A laboratory vacuum manifold draws its air through a hose, which the user pushes onto a nipple at the front of the valve body. Design that nipple for 500 manifolds a year.

- Hose: vacuum hose of 8 mm bore. It must hold by itself, without a clip, and seal at up to 80 kPa below room pressure.
- Valve body: a flat boss 17 mm across with an M10 x 1 hole, tapped 11.5 mm deep. The joint must be airtight, and the fitter tightens it with a spanner.
- The nipple may stand out 50 mm from the boss.
- Air path: 4 mm or wider.
- Load: up to 100 N along the axis while the hose is pushed on.
- Vapour of methanol, acetonitrile and hexane; room temperature; wiped with ethanol.

Four barbs hold the hose. Their crests grow from 9.2 mm at the tip to 10.4 mm at the root, so the 8 mm hose stretches by 15% at first and 30% at the end, and the push rises gradually. The tip itself is 8 mm and enters the hose without stretching it. Each barb has a long slope toward the tip and a short, steep back, which bites when the hose is pulled. Whether the grip lasts is to be tested.

The nipple is turned from PP rod, which suits a round part at 500 a year. A 5 mm bore passes the air and leaves a wall of 1.5 mm at the thinnest place between barbs. There the full 100 N would give 100/30.6 mm² = 3.3 MPa.

The M10 x 1 stud is 10 mm long, so it doesn't reach the end of the 11.5 mm thread, and is sealed with PTFE tape. A hexagon 15 mm across flats and 5 mm thick takes the spanner and lands on the boss. The nipple stands out 27 mm.

CAD program (OpenSCAD, mm):

```openscad
// Hose nipple.

$fn = 96;

M10 = [10, 1];
RELIEF_W = 2.5;
NIPPLE_D = 17;
NIPPLE_AF = 15;
NIPPLE_HEX = 5;
NIPPLE_BORE = 5;
BARB_CRESTS = [10.4, 10, 9.6, 9.2];
BARB_PITCH = 5;
BARB_H = 0.6;
BARB_LAND = 0.5;
BARB_NECK_D = 11;
BARB_NECK_L = 2;
PIPE_THREAD = 10;  // length of the M10 x 1 stud
eps = 0.01;

// A round feature about z, from an outline of [diameter, z] points.
module revolved(outline) {
    rotate_extrude()
        polygon(concat(
            [[0, outline[0][1]]],
            [for (p = outline) [p[0] / 2, p[1]]],
            [[0, outline[len(outline) - 1][1]]]
        ));
}

// The diameter of a thread's relief and of its chamfered start.
function root(size) = size[0] - 1.4 * size[1];

// Outline of a turned thread that stands on a shoulder, with relief and chamfer.
function stud(size, end, shoulder = 0) =
    let (d = size[0], under = root(size), start = shoulder + RELIEF_W)
    [[under, shoulder], [under, start], [d, start], [d, end - (d - under) / 2], [under, end]];

// Outline of the barbs, from the hexagon at z = -NIPPLE_HEX down to the tip.
function barbs() =
    let (top = -NIPPLE_HEX - BARB_NECK_L, last = len(BARB_CRESTS) - 1)
    concat(
        [[BARB_NECK_D, -NIPPLE_HEX], [BARB_NECK_D, top + 1], [BARB_CRESTS[0] - 2 * BARB_H, top]],
        [for (i = [0 : last])
            let (
                z = top - i * BARB_PITCH,
                crest = BARB_CRESTS[i],
                after = BARB_CRESTS[min(i + 1, last)]
            )
            each [
                [crest, z - BARB_H],
                [crest, z - BARB_H - BARB_LAND],
                [after - 2 * BARB_H, z - BARB_PITCH]
            ]]
    );

module nipple() {
    tip = -NIPPLE_HEX - BARB_NECK_L - len(BARB_CRESTS) * BARB_PITCH;

    difference() {
        union() {
            translate([0, 0, -NIPPLE_HEX])
                linear_extrude(NIPPLE_HEX)
                    intersection() {
                        circle(r = NIPPLE_AF / 2 / cos(30), $fn = 6);
                        circle(d = NIPPLE_D);
                    }
            revolved(barbs());
            revolved(stud(M10, PIPE_THREAD));
        }
        translate([0, 0, tip - eps])
            cylinder(d = NIPPLE_BORE, h = PIPE_THREAD - tip + 2 * eps);
    }
}

nipple();
```
